Please design the support for the free end of a ball screw. It holds a sealed 6002 bearing, 32 outside and 9 wide, which a circlip fixes to the screw. The screw warms up and grows by some tenths of a millimetre, and the bearing must follow it.

Heights are from the machine bed. The screw's axis is at 41, the pad on the aluminium base at 10, and the carriage passes over at 69. The pad is 120 wide and 22 long, measured from the base's end, and the bearing lies 8 to 17 from that end. On a line 9 from that end the base has M6 threads at 45 either side of the axis and 6 mm dowels, standing 6 out, at 30 either side. The screws are M6 x 35 and should go 9 into the base.

The load is little more than half the weight of a 2 kg screw, turning at 3,000 rpm. 600 a year, and it has to lift off for service.

Growth of the screw decides the bore: it is plain, 32 mm H7 (0 to +0.025), and runs right through the 18 mm thickness. The bearing's outer ring can slide in it, and no shoulder or cover pushes back.

The load is small, so 6061-T6 is ample. The milled outline is 108 mm wide up to shoulders at 52 mm, then 64 mm wide up to 63 mm. That leaves 6 mm of metal above the bore and 6 mm to the carriage.

From the shoulders, counterbores 16 mm deep bring the screw heads down to a grip of 26 mm, which puts the M6 x 35 screws 9 mm into the base.

The dowel holes are reamed to 6.03 mm, a slip fit, so the support lifts off and the dowels stay in the base. The bore is located from the foot and these holes, as they decide whether the screw runs true.

The model, in build123d:

```python
"""Tail support. x = 0 is its inner face, 18 mm from the base's end, and z = 0 the machine bed."""

from collections import namedtuple
from math import radians, tan
from build123d import *

M4 = 4
M5 = 5
M6 = 6
CLEARANCE = {M4: 4.5, M5: 5.5, M6: 6.6}
COUNTERBORE = {M4: 8, M5: 9.5, M6: 11}
DRILL_POINT = 118
MOUTH = 0.3  # chamfer of reamed holes and counterbores
LEAD_IN = 0.5  # chamfer of the bearing's bore, at the x = 0 face
DOWEL_DEPTH, DOWEL_DRILL, DOWEL_DRILL_DEPTH = 6.5, 5.8, 7.2
DOWEL_SLIP = 6.03
PAD_Z = 10
AXIS_Z = 41
BRACKET_W = 108
SUPPORT_SCREW_Y = 45
SUPPORT_GRIP = 26
TAIL_DOWEL_Y = 30
Bearing = namedtuple("Bearing", "d width inner_ring_d outer_ring_bore")
TAIL_T, TAIL_TOP, TAIL_TOP_W, TAIL_SHOULDER_Z = 18, 63, 64, 52
TAIL_BEARING = Bearing(32, 9, 20.4, 27)
TAIL_SCREWS = [(TAIL_T / 2, side * SUPPORT_SCREW_Y) for side in (-1, 1)]
TAIL_DOWELS = [(TAIL_T / 2, side * TAIL_DOWEL_Y) for side in (-1, 1)]


def point_length(d):
    return d / 2 / tan(radians(DRILL_POINT / 2))


def turned(*profile):
    """A solid of revolution about z from (radius, z) corners."""
    with BuildPart(mode=Mode.PRIVATE) as solid:
        with BuildSketch(Plane.XZ):
            Polygon(*profile, align=None)
        revolve(axis=Axis.Z)
    return solid.part


def blind_hole(d, depth, pilot, pilot_depth):
    """A tapped or reamed hole with its chamfer, and the drilled hole and point below it."""
    return turned((0, 0), (0, -pilot_depth - point_length(pilot)), (pilot / 2, -pilot_depth), (pilot / 2, -depth),
                  (d / 2, -depth), (d / 2, -MOUTH), (d / 2 + MOUTH, 0))


def dowel_hole(d):
    return blind_hole(d, DOWEL_DEPTH, DOWEL_DRILL, DOWEL_DRILL_DEPTH)


def stepped_bore(*steps):
    """Bores in line, as (diameter, depth, chamfer) from the widest on."""
    profile, top = [(0, 0)], 0
    for d, depth, lead_in in steps:
        profile += [(d / 2 + lead_in, -top)] * bool(lead_in) + [(d / 2, -top - lead_in), (d / 2, -depth)]
        top = depth
    return turned(*profile[::-1], (0, -top))


def screw_hole(size, sink, depth):
    return stepped_bore((COUNTERBORE[size], sink, MOUTH), (CLEARANCE[size], depth, 0))


def cut_holes(hole, plane, spots=((0, 0),)):
    with Locations(*[Location(plane) * Pos(*spot) for spot in spots]):
        add(hole, mode=Mode.SUBTRACT)


def top_at(z):
    return Plane.XY.offset(z)


def underside_at(z):
    """Holes go upward from here; y is mirrored, which the symmetric patterns don't mind."""
    return Plane((0, 0, z), x_dir=(1, 0, 0), z_dir=(0, 0, -1))


def end_at(x, way):
    """An end face that looks along way * x, with its origin on the screw's axis."""
    return Plane((x, 0, AXIS_Z), x_dir=(0, way, 0), z_dir=(way, 0, 0))


with BuildPart() as support:
    with BuildSketch(Plane.YZ):
        with Locations((0, PAD_Z)):
            Rectangle(BRACKET_W, TAIL_SHOULDER_Z - PAD_Z, align=(Align.CENTER, Align.MIN))
            Rectangle(TAIL_TOP_W, TAIL_TOP - PAD_Z, align=(Align.CENTER, Align.MIN))
    extrude(amount=TAIL_T)
    cut_holes(stepped_bore((TAIL_BEARING.d, TAIL_T, LEAD_IN)), end_at(0, -1))
    height = TAIL_SHOULDER_Z - PAD_Z
    cut_holes(screw_hole(M6, height - SUPPORT_GRIP, height), top_at(TAIL_SHOULDER_Z), TAIL_SCREWS)
    cut_holes(dowel_hole(DOWEL_SLIP), underside_at(PAD_Z), TAIL_DOWELS)

result = support.part
```
